- Pressing a button on top of a centrifuge rotor must unlock the rotor from its spindle. This part carries the push down to two pawls.
- All heights are from the top of the rotor's hub, on its axis.
- Hub: a 10.6 mm hole from −20.5 to 0.
- Pawls: their tops lie at −25.1 and they are 7.8 mm thick. Their tails leave a 2 mm gap on the axis, which must open to at least 8.7 mm. Each tail resists with up to about 4 N.
- Above the hub, a knob's floor, 6 mm thick, has a 6.2 mm hole.
- The button has an M6 thread from 33 to 44 at rest and moves down 9 mm. A return spring of 8.4 mm inside diameter stands between floor and button, and something must stop it pushing the button out.
- In the spindle, a screw head lies at −42.
- The finger's push should stay under 20 N.
- Autoclaved at 121 °C; 3,000 a year.

One turned pin does the job: a pointed 10 mm body below and a 6 mm stem above. It is 420 stainless, which bears the autoclave and lets the point be hardened where it rubs on the pawls.

At rest the 1 mm tip stands just above the pawls, over their 2 mm gap. The point widens at 30° to the axis and is 7.8 mm long. After 9 mm of travel the full 10 mm body is between the tails, more than the 8.7 mm they need. The tip is then at −34, 8 mm clear of the screw. With friction of 0.15 the pawls add about 2 × 4 × tan(30° + 8.5°) = 6.4 N to the push, which leaves room for the return spring.

The hub's hole guides the body with 0.6 mm of play. Its shoulder meets the underside of the knob's floor, so the spring cannot push the button out. The stem is 43 mm long, passes through the spring and engages 10 mm of the button's thread.

CAD program (build123d, mm):

```python
"""Plunger."""

import math
from build123d import *

PIVOT_Z = 225
HUB_H = 60
PLUNGER_D = 10
STEM_D = 6
PLUNGER_TIP = 230
STEM_L = 43
HUB_TOP = PIVOT_Z + HUB_H / 2


def tan(degrees):
    return math.tan(math.radians(degrees))


def outline(points):
    """A polygon; a third number rounds that corner."""
    with BuildSketch() as sketch:
        Polygon(*[p[:2] for p in points], align=None)
        for x, y, radius in (p for p in points if len(p) > 2):
            fillet(sketch.vertices().sort_by_distance((x, y, 0))[0], radius)
    face = sketch.face()
    return face if face.normal_at().Z > 0 else -face


PLUNGER_L = HUB_TOP - PLUNGER_TIP
PLUNGER = [(0.5, -PLUNGER_L), (PLUNGER_D / 2, (PLUNGER_D / 2 - 0.5) / tan(30) - PLUNGER_L), (PLUNGER_D / 2, 0), (STEM_D / 2, 0), (STEM_D / 2, STEM_L - 0.7), (STEM_D / 2 - 0.7, STEM_L)]
points = [(0, -PLUNGER_L), *PLUNGER, (0, STEM_L)]

with BuildPart() as part:
    with BuildSketch(Plane.XZ):
        add(outline(points))
    revolve(axis=Axis.Z)

result = part.part
```
